Design the lid of a 14.7 kg drone battery that crews lift out by a handle, in gloves. The datum is the middle of the case at its ledge's underside, in mm. The lid stands on the ledge at height 3, round a case 405 × 125 with 19 mm corner chamfers. M4 screws hold it at x = ±42 and ±98 on both long sides, 7.5 up. The handle is a 26 mm wide strip on M5 screws at x = ±104, raised 11 in the middle. A power plug with a 76 × 36 foot, centred on (135, -34), seats at height 61.35 on M4 screws at (135 ± 31, -34 ± 11), over two 12 mm leads 24 apart at y = -36. A vent and a charge button need 16 mm holes. Leads inside stand up to height 17. Allow for lifting at three times the weight, rain and a cell fire. 600 a year.

Gloved fingers need depth, so a 132 × 90 mm well sinks 40 mm under the handle. That gives 51 mm below the strip and 32 mm on each side of it. Its underside is at height 18, 1 mm above the leads, so it can't go deeper. Without a drain the well would hold over 0.4 litres of rain, and in frost the ice would leave no room for fingers. So a gutter 8 mm wide runs at x = 0 from the well's floor out through the long side away from the plug. It is open above, so the mould needs no slide for it and crews can clear it of dirt. Only the gutter goes 0.3 mm deeper than the well, which leaves 0.7 mm above the leads. It cuts the roof's edge at mid-length, but the handle's load goes down near the side screws at x = ±98.

The shape is deep and closed, and 600 a year pay for a mould. Flame-retardant PC-ABS with a 2 mm wall suits a battery.

A flat 2 mm roof would flex under the handle. At three times the weight each handle screw pulls with about 216 N, so each sits between two ribs, 20 mm apart and 22 mm deep, that run from wall to wall. Two more ribs and a lengthwise one stiffen the roof round the plug.

The roof is at height 60. Four round stops carry the plug 1.35 mm above it, which leaves a set gap for a gasket round the lead slot. The skirt overlaps the case, and its screw holes are drilled after moulding. The overlap alone doesn't keep rain out, and the handle's 5.5 mm screw holes open into the pack with no gasket over them. So silicone seals the skirt, its screws and the handle's feet at assembly. It is an alkoxy type, which spares polycarbonate and copper. Whoever opens a pack for repair has to cut this seal and lay a new one.

The model, in build123d:

```python
"""Battery lid."""

import math
from collections import namedtuple
from build123d import *

Y = Vector(0, 1, 0)
Z = Vector(0, 0, 1)
SIDES = (1, -1)
G1 = 33.25  # outside diameter of an ISO 228 G1 pipe thread; the lid has none
PITCH = {3: 0.5, 4: 0.7, 5: 0.8, 6: 1.0, 8: 1.25, 10: 1.5, G1: 2.309}
CLEAR = {3: 3.4, 4: 4.5, 5: 5.5, 6: 6.6, 8: 8.4}
CORE = {**{d: d - pitch for d, pitch in PITCH.items()}, G1: 30.5}  # tap drills
Bore = namedtuple("Bore", "at along d depth kind")


def bores(points, along, d, depth, kind="drill"):
    return [Bore(Vector(p), Vector(along).normalized(), d, depth, kind) for p in points]


def rod(at, along, d, length):
    return Solid.make_cylinder(d / 2, length, Plane(Vector(at), z_dir=Vector(along)))


def brick(x0, x1, y0, y1, z0, z1):
    return Solid.make_box(abs(x1 - x0), abs(y1 - y0), abs(z1 - z0), Plane((min(x0, x1), min(y0, y1), min(z0, z1))))


def drilled(table):
    """The room that a table of holes takes; a blind thread has three pitches of core hole under it."""
    rooms = []
    for h in table:
        room = rod(h.at - h.along * 0.3, h.along, h.d, h.depth + (0.3 if "blind" in h.kind else 0.6))
        rooms.append(room.fuse(rod(h.at, h.along, CORE[h.d], h.depth + 3 * PITCH[h.d])) if h.kind == "blind tap" else room)
    return rooms


def outline(points, radius=0, plane=Plane.XY):
    """A closed wire through (u, v) or (u, v, radius), its corners rounded."""
    corners = []
    for k, p in enumerate(points):
        before, here, after = (Vector(*q[:2]) for q in (points[k - 1], p, points[(k + 1) % len(points)]))
        a, b, r = (before - here).normalized(), (after - here).normalized(), p[2] if len(p) > 2 else radius
        half = math.radians(a.get_angle(b)) / 2
        corners.append([here + a * (r / math.tan(half)), here + (a + b).normalized() * (r / math.sin(half) - r), here + b * (r / math.tan(half))] if r else [here])
    edges = []
    for corner, following in zip(corners, corners[1:] + corners[:1]):
        if len(corner) == 3:
            edges.append(Edge.make_three_point_arc(*corner))
        if (following[0] - corner[-1]).length > 1e-6:
            edges.append(Edge.make_line(corner[-1], following[0]))
    return plane.location * Wire(edges)


def shape(points, radius=0, plane=Plane.XY):
    area = sum(p[0] * q[1] - q[0] * p[1] for p, q in zip(points, [*points[1:], points[0]]))
    return Face(outline(points if area > 0 else points[::-1], radius, plane))


def both(half):
    """A half outline and its mirror image about the u axis."""
    return [*half, *((p[0], -p[1], *p[2:]) for p in reversed(half))]


def octagon(u, v, corner):
    return both([(u, v - corner), (u - corner, v), (corner - u, v), (-u, v - corner)])


def oblong(u, v):
    return both([(u, v), (-u, v)])


def inset(points, by):
    """An outline that runs anticlockwise, drawn in on every side; a corner keeps its own radius."""
    moved = []
    for k, p in enumerate(points):
        a, b = ((Vector(*q[:2]) - Vector(*r[:2])).normalized() for q, r in ((p, points[k - 1]), (points[(k + 1) % len(points)], p)))
        q = Vector(*p[:2]) + Z.cross(a + b) * (by / (1 + a.dot(b)))
        moved.append((q.X, q.Y, *p[2:]))
    return moved


def faceted(levels):
    """A body with ruled facets through levels of (height or plane, outline, corner radius)."""
    return Solid.make_loft([outline(points, r, at if isinstance(at, Plane) else Plane.XY.offset(at)) for at, points, r in levels], ruled=True)


def eased(solid, radius, way=Z):
    """A body with the edges rounded that run round its last face along way."""
    return solid.fillet(radius, solid.faces().sort_by(Axis((0, 0, 0), way))[-1].edges())


def inside_corners(body, shortest=0, least=50):
    """The edges at which a body's faces meet in a hollow corner of more than so many degrees."""
    sides = {}
    for face in body.faces():
        for edge in face.edges():
            sides.setdefault(edge, []).append((face.normal_at(edge @ 0.5), edge % 0.5))
    turn = lambda a, b: math.degrees(math.atan2(b[0].cross(a[0]).dot(a[1]), a[0].dot(b[0])))
    return ShapeList(edge for edge, pair in sides.items() if len(pair) == 2 and edge.length > shortest and turn(*pair) > least)


def at_height(edges, *heights):
    return [edge for edge in edges if any(all(abs((edge @ u).Z - z) < 0.01 for u in (0, 0.5, 1)) for z in heights)]


def prism(points, low, high, radius=0, plane=Plane.XY):
    """An outline drawn out square to its plane."""
    return Solid.extrude(shape(points, radius, plane.offset(low)), plane.z_dir * (high - low))


def cone(at, r0, r1, height):
    """A drafted boss or core pin on an upright axis; a negative height points down."""
    return Solid.make_cone(r0, r1, abs(height), Plane(Vector(at), z_dir=Z * math.copysign(1, height)))


def around(solid, count, start=0):
    return [Rot(0, 0, start + 360 * k / count) * solid for k in range(count)]


LEAD_D = 12
GASKET_GAP = 1.35
POLE = 12
BATTERY_PLUG_X = 135
BATTERY_HALF = (202.5, 62.5)
BATTERY_CORNER = 19
BATTERY_WALL = 2
LEDGE_T = 3
LID_H, LID_RECESS, LID_SEAM_Z, LID_SEAM_X, LID_NOTCH = 60, (66, 45, 40), 24, 139, (54, 16, 3)
LID_DRAIN = (8, 38, 0.3)  # the gutter's width, where it starts, and its depth under the well's floor
HANDLE_SCREW = 104
PLUG_Y = -36
PLUG_BASE = (38, -52, -16)
PLUG_STOP = 4.5
PLUG_SCREWS = [Vector(s * 31, y) for s in SIDES for y in (-23, -45)]
LID_RIBS, LID_SPINE_Y, LID_RIB_H = (-114, -94, 94, 114, 156, 176), -14, 22
PACK_SCREW_X, PACK_SCREW_Z, LID_SKIRT = (-98, -42, 42, 98), 7.5, BATTERY_HALF[1] + 2.3
RELIEF_AT, GAUGE_AT = (Vector(-150, s * 22, LID_H) for s in (-1, 1))
BATTERY_RIM = octagon(*BATTERY_HALF, BATTERY_CORNER)


def battery_lid_skin(by=0):
    return faceted([(z, inset(BATTERY_RIM, step + by), r) for z, step, r in ((LEDGE_T, -2.4, 7), (LID_SEAM_Z - 2, -2, 7), (LID_SEAM_Z, -0.6, 6), (52, 3.4, 6), (LID_H, 10.3, 5))])


def lid_notches(by):
    """The two notches in each long side, grown by so much."""
    x, wide, deep = LID_NOTCH
    floor = lambda z: BATTERY_HALF[1] - deep - by - (z - LID_SEAM_Z) / 8
    section = lambda z, half: [(half, 70), (-half, 70), (-half, floor(z)), (half, floor(z))]
    notch = faceted([(z, section(z, wide / 2 + by + flare), 0) for z, flare in ((LID_SEAM_Z + 4 - by, 0), (LID_H + 1, 0.5))])
    return [place for s in SIDES for place in around(Pos(s * x, 0) * notch, 2)]


def battery_lid_room():
    room = faceted([(z, inset(BATTERY_RIM, step), r) for z, step, r in ((0, -1.3, 6), (LEDGE_T, -1.25, 6), (LEDGE_T + 1.2, -0.09, 5), (19, 0.15, 5), (LID_SEAM_Z - 1, 1.6, 4), (51, 5.6, 4), (LID_H - BATTERY_WALL, 11.6, 4))])
    return eased(room, BATTERY_WALL).cut(*lid_notches(BATTERY_WALL))


def finger_room(by, top=LID_H + 1):
    """Gloved fingers have 32 beside the handle and 51 under it."""
    u, v, deep = LID_RECESS
    return eased(faceted([(LID_H - deep - by, oblong(u - 3.2 + by, v - 3.2 + by), 7 + by), (top, oblong(u + by, v + by), 8 + by)]), 3 + by, -Z)


def lid_drain(by, top=LID_H + 1):
    """The gutter that drains the finger well through the long side away from the plug, grown by so much."""
    wide, start, deep = LID_DRAIN
    section = lambda half: [(half, start), (half, 70), (-half, 70), (-half, start)]
    return faceted([(LID_H - LID_RECESS[2] - deep - by, section(wide / 2 + by), 0), (top, section(wide / 2 + by + 0.5), 0)])


def lead_slot():
    with BuildSketch() as slot:
        with Locations((0, PLUG_Y)):
            SlotCenterToCenter(2 * POLE, LEAD_D + 3)
    return slot.sketch


def battery_lid_moulding():
    skin, slot, roof = battery_lid_skin(0.7), Pos(BATTERY_PLUG_X, 0, LID_H) * lead_slot(), LID_H - BATTERY_WALL
    stops = [p + Vector(BATTERY_PLUG_X, 0, LID_H) for p in PLUG_SCREWS]
    section = [(s * x, z, r) for s in SIDES for x, z, r in [(0.45, roof - LID_RIB_H, 0), (0.7, roof, 1), (2, roof, 0), (2, roof + 0.5, 0)][::s]]
    rib = lambda half: prism(section, -half, half, plane=Plane.XZ)
    spine = Pos(BATTERY_PLUG_X, LID_SPINE_Y) * Rot(0, 0, 90) * rib(LID_RIBS[-1] - BATTERY_PLUG_X)
    with BuildPart() as part:
        add(battery_lid_skin())
        add([brick(s * LID_SEAM_X - 1.2, s * LID_SEAM_X + 1.2, -70, 70, 0, LID_H + 1).cut(skin, brick(0, 200, -53, PLUG_BASE[2] + 1, 55, 70)) for s in SIDES], mode=Mode.SUBTRACT)  # seams, which stop short of the gasket
        add([*lid_notches(0), battery_lid_room()], mode=Mode.SUBTRACT)
        add(finger_room(BATTERY_WALL, LID_H - 1))
        fillet([edge for edge in at_height(inside_corners(part.part), roof) if abs((edge @ 0.5).Y) < LID_RECESS[1] + 3 and abs((edge @ 0.5).X) < LID_RIBS[3]], BATTERY_WALL / 2)
        add([spine, *(Pos(x, 0) * rib(BATTERY_HALF[1]) & battery_lid_skin(1) for x in LID_RIBS)])
        add(lid_drain(BATTERY_WALL, LID_H - 1) & battery_lid_skin(1))
        add([cone(p, PLUG_STOP, PLUG_STOP - 0.1, GASKET_GAP) for p in stops])
        add(finger_room(0), mode=Mode.SUBTRACT)
        add(lid_drain(0), mode=Mode.SUBTRACT)
        extrude(slot, amount=-BATTERY_WALL, mode=Mode.SUBTRACT)
        add(drilled(bores([(s * HANDLE_SCREW, 0, LID_H) for s in SIDES], -Z, CLEAR[5], BATTERY_WALL) + bores([RELIEF_AT, GAUGE_AT], -Z, 16.3, BATTERY_WALL)
                    + bores([p + Z * GASKET_GAP for p in stops], -Z, CLEAR[4], BATTERY_WALL + GASKET_GAP)), mode=Mode.SUBTRACT)
    return part.part


def pack_holes(half, d, depth):
    return [h for s in SIDES for h in bores([(x, s * half, PACK_SCREW_Z) for x in PACK_SCREW_X], -Y * s, d, depth)]


PACK_LID_HOLES = pack_holes(LID_SKIRT, CLEAR[4], BATTERY_WALL + 0.5)  # their screws are set in silicone
moulding = battery_lid_moulding()
holes = PACK_LID_HOLES

with BuildPart() as part:
    add(moulding)
    add(drilled(holes), mode=Mode.SUBTRACT)

result = part.part
```
